This floor in the rear half of a greenhouse cart carries the batteries, the control boxes and a sprung, steered drive unit; two are needed a year. Measured from the cart's middle (x across, y rearward), it rests on two 40 mm wide cross members at y = 50 and 380, with M8 points at x = ±220, in a space 520 wide from y = 0 to 435; the drive unit's 50 mm spigot passes at (0, 230), with four M6 on a 70 mm circle at 45 degrees, and pushes up with 230 N while its wheels drag 130 N at the floor, 210 mm below. Two 10.5 kg batteries stand in trays at (±158, 230), 130 by 195, each between M6 rods 74 to either side; boxes need M4 at x = ±71 (y 390), ±61 (315 and 150), -201 and -19 (75), -171 and -109 (404 and 356), 99 and 181 (385), and a circuit board M3 at x = 95 and 205, y = 27 and 97.

Everything here bolts to one flat face, so a single plate does it: 6061-T6, 6 mm thick, 510 by 423 mm, laser-cut, with the tapped holes drilled afterwards. The plate clears the space by 5 mm at each side.

The drive unit sets the thickness. It pushes the plate up off the members, so only the M8 screws hold it, and the span between them is 330 mm. The push gives 230 × 0.33 / 4 = 19 N m, and the drag adds half of 130 × 0.21, or 14. At the spigot hole, the strip between the battery windows has a section modulus of about 900 mm³, so the stress is about 36 MPa. That is low for this alloy, and 6 mm also gives the M6 rods six turns of thread.

Under each battery I cut a window of 104 by 160 mm. The tray still rests on a rim all round and closes the opening, and the two windows save about 0.5 kg. The spigot hole is 50.4 mm, so the spigot drops in freely.

The model, in FreeCAD:

```python
"""Battery base."""

from math import cos, radians, sin

import FreeCAD as App
import Part
from FreeCAD import Vector

MEMBER_Y = (50, 380)  # cross members on each side of the middle
BASE_W = 510
BASE_Y = (4, 427)
REAR_T = 6
BASE_SCREW = 220
BATTERY = (130, 195, 165)
BATTERY_X = 158
BATTERY_Y = 230
TIE_X = 74
CASES = {  # length, width, height
    "Vehicle controller": (170, 90, 55), "Computer": (92, 64, 28), "Wheel driver": (130, 64, 35), "Stepper driver": (80, 60, 28),
    "Contactor": (50, 46, 55), "Fuse box": (70, 40, 30), "Terminal block": (110, 36, 25), "Safety controller": (110, 45, 45)}
CASE_EAR = 6
REAR_CASES = [("Wheel driver", 0, 390), ("Vehicle controller", -110, 75), ("Contactor", -140, 404), ("Contactor", -140, 356), ("Fuse box", 140, 385), ("Terminal block", 0, 150),
              ("Safety controller", 0, 315)]
BOARD_L = 120
BOARD_W = 80
BOARD_AT = (150, 62)
BOARD_HOLES = [(s * (BOARD_L / 2 - 5), e * (BOARD_W / 2 - 5)) for s in (-1, 1) for e in (-1, 1)]
UNIT_Y = 230
HOUSING_D = 50
HOUSING_PCD = 70
CLEAR = {3: 3.4, 4: 4.5, 5: 5.5, 6: 6.6, 8: 9}


def circle(d, count, start=0):
    return [(d / 2 * cos(radians(start + k * 360 / count)), d / 2 * sin(radians(start + k * 360 / count))) for k in range(count)]


def moved(points, x, y):
    return [(u + x, v + y) for u, v in points]


def cut_circles(plate, d, points):
    return plate.cut([Part.makeCylinder(d / 2, REAR_T, Vector(x, y, 0)) for x, y in points])


def window(x, y, r):
    """Block of the plate's thickness with rounded upright edges."""
    block = Part.makeBox(x[1] - x[0], y[1] - y[0], REAR_T, Vector(x[0], y[0], 0))
    return block.makeFillet(r, [e for e in block.Edges if e.BoundBox.ZLength > REAR_T / 2])


def case_screws(name, x=0, y=0):
    return [(x + s * (CASES[name][0] / 2 + CASE_EAR), y) for s in (-1, 1)]


TIES = [(s * BATTERY_X + e * TIE_X, BATTERY_Y) for s in (-1, 1) for e in (-1, 1)]


def both(x, ys):
    """Points on the left and the right of the middle."""
    return [(s * x, y) for s in (-1, 1) for y in ys]


def make_battery_base():
    plate = window((-BASE_W / 2, BASE_W / 2), BASE_Y, 3)
    plate = cut_circles(plate, CLEAR[8], both(BASE_SCREW, MEMBER_Y))
    plate = cut_circles(plate, HOUSING_D + 0.4, [(0, UNIT_Y)])
    plate = cut_circles(plate, 6, moved(circle(HOUSING_PCD, 4, 45), 0, UNIT_Y))
    plate = cut_circles(plate, 4, [p for case in REAR_CASES for p in case_screws(*case)])
    plate = cut_circles(plate, 6, TIES)
    plate = cut_circles(plate, 3, moved(BOARD_HOLES, *BOARD_AT))
    w, h = BATTERY[0] - 26, BATTERY[1] - 35
    for x, y in both(BATTERY_X, [BATTERY_Y]):  # the trays close these windows
        plate = plate.cut(window((x - w / 2, x + w / 2), (y - h / 2, y + h / 2), 12))
    return plate


result = make_battery_base()
Part.show(result)
```
